Two nozzles and their feed hose need one common holder under the drone's tank. There are two such holders in a row, one behind the other, 300 a year in all.

Datum: midway between the nozzles, on the flat underside of the tank's seat. The nozzles have M10 x 1 studs, 7 mm long with O-rings; they point outward left and right, and their seating faces are 150 mm apart. The seat has 4.5 mm holes 25 mm to each side and 8.5 mm behind the nozzles' line.

The hose runs fore and aft, 45 mm left of the middle as seen from the nose, with the same M10 x 1 studs on its fittings. It must be able to go on to the next holder. A suction hose passes about 20 mm below the seat.

Each nozzle sprays 1.5 L/min at 3 bar. The liquid is pesticide, and the outside is washed down.

The holder is manifold and bracket at once, so I make it a solid bar with the channels drilled in it. Flat 6061-T6 bar, 25 x 15 mm, is sawn 1 mm over length and milled at both ends to 150 mm, because the nozzles' O-rings seal there and a sawn face is too rough for them. Then it is drilled and tapped in a jig. It leaves 5 mm to the hose below.

An 8 mm bore runs from end to end. With 1.5 L/min to each side the liquid moves at 0.5 m/s, so little pressure is lost. Both ends are tapped M10 x 1 for the nozzles, 10 mm deep.

The feed is an M10 x 1 thread right across the bar, 45 mm off the middle. One side takes the hose in. The other passes it on or takes a plug, so one piece serves both places.

Two M4 threads in the top hold the bar to the seat. Their 8.5 mm offset lets them pass the bore with 2.5 mm of metal between, and they can be 9 mm deep without meeting liquid.

Left bare, the bar wouldn't stand up to every pesticide: copper fungicides pit aluminium. So after tapping I have it anodised 15 µm thick and sealed, bore and threads included. About half of the layer grows outward, which takes 4 x 7.5 = 30 µm off a thread's pitch diameter, so the threads are gauged after it. Strong alkali eats the layer: the bar is flushed with clean water after spraying, and never washed with a caustic cleaner.

The model, in CadQuery:

```python
"""Spray bar. The origin is the middle of the bar, 7.5 mm below the datum on the seat's underside; x points right as seen from the nose, y to the tail, z up."""

import cadquery as cq

BAR_L = 150
BAR_SECTION = (25, 15)
BAR_BORE = 8
BAR_PORT_X = -45
BAR_SCREWS = [(-25, 8.5), (25, 8.5)]
PITCH = {3: 0.5, 4: 0.7, 5: 0.8, 6: 1}


def tapped(face, points, d, depth, pitch=None):
    """Cuts blind threads into the face; a blind thread has three pitches of core hole under it."""
    pitch = pitch or PITCH[d]
    return (
        face.pushPoints(points).hole(d, depth, clean=False)
        .pushPoints(points).hole(d - pitch, depth + 3 * pitch, clean=False)
    )


BAR_THREAD = dict(d=10, pitch=1)

# After tapping, the bar is anodised 0.015 mm thick and sealed, bore and threads included
bar = cq.Workplane("XY").box(BAR_L, *BAR_SECTION)
for end in ("<X", ">X"):
    bar = (
        bar.faces(end).workplane(origin=(0, 0, 0))
        .pushPoints([(0, 0)]).hole(BAR_BORE, BAR_L / 2, clean=False)
    )
    bar = tapped(bar, [(0, 0)], depth=10, **BAR_THREAD)

bar = (
    bar.faces("<Y").workplane(origin=(BAR_PORT_X, 0, 0))
    .pushPoints([(0, 0)]).hole(BAR_THREAD["d"], BAR_SECTION[0], clean=False)
)
bar = tapped(bar.faces(">Z").workplane(origin=(0, 0, 0)), BAR_SCREWS, 4, 9)

result = bar
```
